Six transistors on a robot joint's drive board must pass their heat to the joint's metal back plate, 13 mm below the board, through a soft 2 mm pad that works best squeezed to 1.5 mm. With x and y from the joint's axis, they lie within x 12 to 44 and y ±16; two M3 threads wait in the plate at x 39, y ±10, and three live pins in 5 mm sleeves rise at x 23.5, y 0 and ±6.5, into bare 4.6 mm sockets that hang 6.4 mm below the board. A brake with a flat at x 20.5 stands on the axis side, its encoder reaching 8 mm above the plate, and a round wall of 48 mm radius closes the other side. The plate has a bore round the axis, of 33.5 mm radius in the larger joints and 27.5 mm in the smaller. The yearly need is 1,200.

Heat should cross as much metal and as little pad as possible, so this is a solid block of 6061, sawn from bar and milled. Its height is 13 − 1.5 = 11.5 mm, which sets the pad's squeeze.

The top is 32 × 32 mm and covers all six transistors. Some 30% of that area lies over or near the brake, so the inner 9.5 mm is cut back to a shelf 2.5 mm thick. Its underside is 9 mm above the plate, 1 mm clear of the encoder, and the foot stands 1 mm from the brake's flat. The foot bears on the plate only outside the plate's bore, on about 340 mm² in the larger joints, and the block leads the heat sideways to there.

The pins are 6.5 mm apart, too close for separate 7 mm holes. They share one slot, 7 × 20 mm, with 1 mm of air round each sleeve and 1.2 mm round each bare socket. Less the slot and the two screws' counterbores, about 840 mm² touches the pad, which gives 0.0015 / (6 × 0.00084) = 0.30 K/W at 6 W/m K.

The screw heads lie in counterbores 6 mm deep, so they stay clear of the board.

CAD program (build123d, mm):

```python
"""Drive heat bridge."""

import math
from dataclasses import dataclass
from types import SimpleNamespace as Sizes
from build123d import *

class Round(float):
    """A corner's radius, where a plain number is its chamfer."""


RING_LEAD = Sizes(length=1.2, angle=20, blend=Round(1))  # lead-in of a bore for an O-ring; this part has none
METRIC = {
    2.5: Sizes(pitch=0.45, clear=2.9, head=4.5, key=2, bore=5),
    3: Sizes(pitch=0.5, clear=3.4, head=5.5, key=2.5, bore=6),
    4: Sizes(pitch=0.7, clear=4.5, head=7, key=3, bore=7.6, sunk=8.96, sunk_key=2.5),
    5: Sizes(pitch=0.8, clear=5.5, head=8.5, key=4, bore=9.5, sunk=11.2, sunk_key=3),
    6: Sizes(pitch=1, clear=6.6, head=10, key=5, bore=11, sunk=13.44, sunk_key=4),
    8: Sizes(pitch=1.25, clear=9, sunk=17.92, sunk_key=5),
    12: Sizes(pitch=1.75, clear=13.5, head=18, key=10, bore=20),
}


def bolts(m, length, count, circle=0, stagger=0, first=0):
    """A circle of screws: thread, length, number of places, pitch circle. stagger: between two rows; first: the angle kept free on each side of x."""
    return Sizes(m=m, length=length, count=count, circle=circle, stagger=stagger, first=first)


DRIVE_BOARD = Sizes(name="Drive board", d=93, circle=83, standoff=10, tube=14, tube_bore=12, grommet=18,
                    phases=(23.5, 6.5), pin=3.6, sleeve=5, socket=4.6, power=(0, 27), poles=7.2, power_high=23, control=(-16, 22), encoders=(-18, 34), coils=(-35.5, 14),
                    bridge=(39, 32, 20), wire=3, shelf=(12, 2.5), passage=7)
EAR_THICK = 3
BRIDGE_HEEL, BRIDGE_GRIP, BRIDGE_SCREWS = 5, 5.5, bolts(3, 10, 2)  # heel: from a heat bridge's screws to its outer side
BRIDGE_PLAY = 1  # between its foot and the brake's flat
PAD_GAP = 1.5


@dataclass
class Holes:
    """Equal holes. places: (mouth, direction) of each. A thread is drawn at its major diameter."""
    title: str
    places: list
    d: float
    depth: float
    through: bool = False
    thread: float = 0
    pitch: float = 0
    thread_depth: float = 0
    counterbore: tuple = ()
    countersink: float = 0
    chamfer: float = 0
    ring_lead: bool = False
    reamed: bool = False
    flat: bool = False
    point: float = 140


def clearance(title, places, m, depth, counterbore=0):
    return Holes(title, places, METRIC[m].clear, depth, True, counterbore=(METRIC[m].bore, counterbore) if counterbore else ())


def hole_room(h):
    """What drill, tap and counterbore take out, with the mouth at z = 0."""
    wide = h.thread or h.d
    if h.counterbore:
        steps = [(h.counterbore[0], 1), (h.counterbore[0], -h.counterbore[1]), (wide, -h.counterbore[1])]
    elif h.countersink:
        steps = [(h.countersink, 1), (h.countersink, 0), (wide, (wide - h.countersink) / 2)]
    else:
        steps = [(wide, 1)]
    if h.chamfer or h.ring_lead:
        first = steps[0][0]
        mouth = first + 2 * (h.chamfer or RING_LEAD.length * math.tan(math.radians(RING_LEAD.angle)))
        steps[:1] = [(mouth, 1), (mouth, 0), (first, -h.chamfer) if h.chamfer else (first, -RING_LEAD.length, RING_LEAD.blend)]
    if h.through:
        steps += [(wide, -h.depth - 1), (0, -h.depth - 1)]
    else:
        steps += [(wide, -h.thread_depth), (h.d, -h.thread_depth)] if h.thread else []
        steps += [(h.d, -h.depth), (0, -h.depth - (0 if h.flat else h.d / 2 / math.tan(math.radians(h.point / 2))))]
    return Solid.revolve(half_section([(0, 1), *steps]), 360, Axis.Z)


def drill(*patterns):
    """Cuts hole patterns into the piece that is being built."""
    for h in patterns:
        with Locations(*[Plane(mouth, z_dir=-way) for mouth, way in h.places]):
            add(hole_room(h), mode=Mode.SUBTRACT)


def half_section(corners):
    """The section of a round piece from its corners: (diameter, z), (diameter, z, chamfer) or (diameter, z, Round(radius))."""
    corners = [c for c, before in zip(corners, corners[-1:] + corners[:-1]) if c[:2] != before[:2]]
    points, ends, edges = [Vector(c[0] / 2, 0, c[1]) for c in corners], [], []
    for i, (corner, p) in enumerate(zip(corners, points)):
        back, on = ((q - p).normalized() for q in (points[i - 1], points[(i + 1) % len(points)]))
        size = corner[2] if len(corner) > 2 else 0
        size = size / math.tan(math.radians(back.get_angle(on)) / 2) if isinstance(size, Round) else size
        ends.append((p + back * size, p + on * size, -back if isinstance(corner[-1], Round) else None))
    for (a, b, tangent), (following, *_) in zip(ends, ends[1:] + ends[:1]):
        edges += [Edge.make_tangent_arc(a, tangent, b) if tangent else Edge.make_line(a, b)] if (a - b).length > 1e-6 else []
        edges += [Edge.make_line(b, following)] if (b - following).length > 1e-6 else []
    return Face(Wire(edges))


def bridge_height(b):
    return b.standoff + EAR_THICK - PAD_GAP


def bridge_holes(b):
    high = bridge_height(b)
    return clearance("bridge screws", [(Vector(0, side * b.bridge[2] / 2, high), Vector(0, 0, -1)) for side in (1, -1)], BRIDGE_SCREWS.m, high, high - BRIDGE_GRIP)


def bridge_width(b):
    return b.bridge[0] + BRIDGE_HEEL - b.shelf[0]


def brake_flat(b):
    return b.phases[0] - b.sleeve / 2 - 0.5


def shelf_reach(b):
    return brake_flat(b) + BRIDGE_PLAY - b.shelf[0]


def bridge_outline(b):
    """Of a heat bridge and its gap pad, with x = 0 at the screws. Where the sockets stand too close for a hole each, they share a slot."""
    with BuildSketch() as outline:
        with Locations((BRIDGE_HEEL, 0)):
            Rectangle(bridge_width(b), b.bridge[1], align=(Align.MAX, Align.CENTER))
        with Locations((b.phases[0] - b.bridge[0], 0)):
            if b.passage > b.phases[1]:
                SlotCenterToCenter(2 * b.phases[1], b.passage, rotation=90, mode=Mode.SUBTRACT)
            else:
                with GridLocations(0, b.phases[1], 1, 3):
                    Circle(b.passage / 2, mode=Mode.SUBTRACT)
    return outline.sketch


b = DRIVE_BOARD

with BuildPart() as piece:
    extrude(bridge_outline(b), amount=bridge_height(b))
    with BuildSketch():
        with Locations((b.shelf[0] - b.bridge[0], 0)):
            Rectangle(shelf_reach(b), b.bridge[1], align=(Align.MIN, Align.CENTER))
    extrude(amount=bridge_height(b) - b.shelf[1], mode=Mode.SUBTRACT)
    drill(bridge_holes(b))

result = piece.part
```
